- Needed: 150 a year, as the long wall of a hydraulic tank that faces the machine's middle. The pump stands behind the tank.
- Datum: the machine's turning axis at ground level; x forward, z up.
- The tank's floor has its top at z = 515. A folded 3 mm sheet forms both ends and the roof: outside x = -290 to 200, top at z = 880, outer corner radius 7 mm. This wall covers its edge.
- A baffle is welded to the wall at x = -60. Returning oil arrives ahead of it; the pump must draw behind it.
- The pump's suction port is at z = 556. A weld-on elbow of 32 mm bore and 48 mm outside leads to it.
- Two leak-oil lines also come in behind the baffle, through welded sockets of 34 mm diameter with M20 threads. They must enter below the oil.
- Oil stands at z = 800 when filled; dirt settles on the floor.

Pressure hardly matters here: 285 mm of oil is about 2.5 kPa. Tight welds and the places of the ports decide the wall. It is 3 mm S355, as thick as the sheet it is welded to, laser cut with its holes. It measures 490 x 365 mm, with 7 mm radii on the upper corners to match the folded shell.

The suction hole is 32 mm, the same as the elbow's bore, at x = -170 and level with the pump's port. It has 244 mm of oil above its centre, so it doesn't draw air. Its lower edge is 25 mm above the floor, which leaves the dirt where it lies.

The leak-oil holes are 22 mm, to clear the M20 threads. They sit at z = 740, 60 mm under the surface, so the oil runs in without foaming. At x = -190 and -135 their sockets have 21 mm between them.

The model, in OpenSCAD:

```openscad
// Tank inner side, drawn flat: x is the machine's x, y is the height above ground, and z runs from the outer face into the tank.

$fn = 96;
eps = 0.01;

deck_z = 480;
post_t = 5;
buffer_h = 30;
mount_z = deck_z + buffer_h;

tank_x0 = -290;
tank_x1 = 200;
tank_top = 880;
tank_t = 3;
corner_r = 7;

// on the inner side, under the lowest level; 245 mm of oil stand over the suction
suction_at = [-170, 556];
pump_drain_at = [-190, 740];
motor_drain_at = [-135, 740];


module holes(d, points) {
    for (p = points)
        translate([p[0], p[1], -eps])
            cylinder(d = d, h = tank_t + 2 * eps);
}


// A plate with sharp corners at the floor and rounded ones at the top.
module tank_side(ports) {
    floor_y = mount_z + post_t;
    difference() {
        linear_extrude(tank_t)
            hull() {
                translate([tank_x0, floor_y])
                    square([tank_x1 - tank_x0, tank_top - corner_r - floor_y]);
                for (x = [tank_x0 + corner_r, tank_x1 - corner_r])
                    translate([x, tank_top - corner_r])
                        circle(corner_r);
            }
        holes(22, ports);
    }
}


difference() {
    tank_side([pump_drain_at, motor_drain_at]);
    holes(32, [suction_at]);
}
```
